The lift motor at the back of a soldering robot's head needs a hood that keeps fingers and spatter out and lets heat escape. Origin: spindle axis, y to the rear, heights from the bench.

The head's own cover ends at y 84; continue its outline, x −45 to 81, top at 832. The motor is 57 square, centred at x −4, height 795, and reaches y 174. Below lies a cable chain's bracket, upper face at 732, ending at y 202.6. Its upturned sides have outer faces at x −43.6 and 79.6, with M3 nuts at y 104 and 190, height 742. The bracket's rear end bears 10 N of chain and cables and relies on the hood to hold it up. A bar on the back plate offers an M4 thread at x 52, y 90.4, with its top at 830.8. A cable bushing needs an 18 hole on the right at y 187, height 761. 300 a year.

One blank of 1.21 steel sheet does it: a roof with three flaps, for the two sides and the back, laser cut and bent three times. The rear corners stay as narrow open seams, so nothing is welded.

The roof lies on the bar at 830.8, which brings its top level with the head's cover at 832. One M4 screw holds it there. The sides slip over the bracket with 0.2 on each side and take four M3 screws. They thus hang the bracket's rear end from the roof; in their own plane they are far stiffer than 10 N asks.

The back stands at y 206, just behind the bracket, and leaves 31 behind the motor for cables to turn. Seven upright slots, 50 × 4, let the heat out there; on the roof, spatter would fall in. The lower edge ends 1 above the bracket's underside, so hood and bracket close the space between them.

CAD program (build123d, mm):

```python
"""Motor hood."""

import math
from build123d import *

SHEET = 1.21
PLATE_13 = 12.7
CLEAR = {2.5: 2.9, 3: 3.4, 4: 4.5, 5: 5.5, 6: 6.6, 8: 9}
COUNTERBORE = {3: 6, 4: 7.5, 5: 9.5, 6: 11}
FOOT_H = 25
COLUMN_H = 600
CHAIN_H = 18
CHAIN_PITCH = 22
CHAIN_LINKS = (21, 6, 7)
CHAIN_R = CHAIN_PITCH / 2 / math.sin(math.pi / 2 / CHAIN_LINKS[1])
CHAIN_PAD = 2
CHAIN_TOP = FOOT_H + COLUMN_H + CHAIN_H + 2 * CHAIN_R + CHAIN_PAD
HEAD_X = (-45, 81)
HEAD_Y = (-30, 84)
HEAD_Z = (495, 832)
Z_MOTOR_Z = 795
HOOD_Y = 206
HOOD_SCREWS = [(y, CHAIN_TOP + 12) for y in (104, 190)]
STAY_X = 52
HOOD_WAY = (187, 761)
SIDES = {"+X": (1, 0, 0), "-X": (-1, 0, 0), "+Y": (0, 1, 0), "-Y": (0, -1, 0), "+Z": (0, 0, 1), "-Z": (0, 0, -1)}
HIGH = (Align.CENTER, Align.CENTER, Align.MAX)
CUT = Mode.SUBTRACT


def spots(side, at, points):
    """Places on the face that looks toward side, z out of the face; points are the two other coordinates, in x, y, z order."""
    if isinstance(side, Plane):
        return [side.location * Pos(u, v, at) for u, v in points]
    k = "XYZ".index(side[1])
    return [Plane(origin=(*p[:k], at, *p[k:]), x_dir=(0, 1, 0) if k == 0 else (1, 0, 0), z_dir=SIDES[side]).location for p in points]


def holes(side, at, points, d, depth=None, tap=0, sink=0, counterbore=None, fit=False):
    """Holes from a face, through if they have no depth. tap: the thread's pitch; sink: a 90 degree countersink or lead-in; fit: reamed or bored."""
    with Locations(*spots(side, at, points)):
        Cylinder(d / 2, depth or 800, align=HIGH, mode=CUT)
        if tap and depth:
            Cylinder((d - tap) / 2, depth + 2 * tap, align=HIGH, mode=CUT)
        if fit and depth and d < 14:
            Cylinder((d - 0.2) / 2, depth + 0.5, align=HIGH, mode=CUT)
        if sink:
            Cone(d / 2, sink / 2, (sink - d) / 2, align=HIGH, mode=CUT)
        if counterbore:
            Cylinder(counterbore[0] / 2, counterbore[1], align=HIGH, mode=CUT)


def clearance(side, at, points, m, depth=None, sunk=0, countersunk=False):
    holes(side, at, points, CLEAR[m], depth, sink=2.24 * m * countersunk, counterbore=(COUNTERBORE[m], sunk) if sunk else None)


def folded(plane, path, t, reach):
    """Sheet of thickness t along a path of its middle plane, bent at an inside radius of t, from reach[0] to reach[1] off the plane."""
    with BuildSketch(plane.offset(reach[0])) as section:
        with BuildLine():
            FilletPolyline(*path, radius=1.5 * t)
        trace(line_width=t)
    extrude(section.sketch, amount=reach[1] - reach[0], dir=plane.z_dir)


STAY_TOP = [(STAY_X, HEAD_Y[1] + PLATE_13 / 2)]

t = SHEET
x0, x1, y0, y1, top = HEAD_X[0] + t / 2, HEAD_X[1] - t / 2, HEAD_Y[1] + 0.3, HOOD_Y - t / 2, HEAD_Z[1] - t / 2
with BuildPart() as hood:
    folded(Plane.XZ, [(x0, CHAIN_TOP + 1), (x0, top), (x1, top), (x1, CHAIN_TOP + 1)], t, (1.5 * t - y1, -y0))
    folded(Plane.YZ, [(y0, top), (y1, top), (y1, CHAIN_TOP + 1)], t, (x0 + 1.5 * t + 0.5, x1 - 1.5 * t - 0.5))
    with BuildSketch(Plane.XZ.offset(-y1)), Locations((sum(HEAD_X) / 2, Z_MOTOR_Z - 5)), GridLocations(12, 1, 7, 1):
        SlotOverall(50, 4, rotation=90)  # vents
    extrude(amount=t, both=True, mode=CUT)
    clearance("+X", HEAD_X[1], HOOD_SCREWS, 3)
    clearance("+Z", HEAD_Z[1], STAY_TOP, 4, t + 1)
    holes("+X", HEAD_X[1], [HOOD_WAY], 18, t + 1)

result = hood.part
```
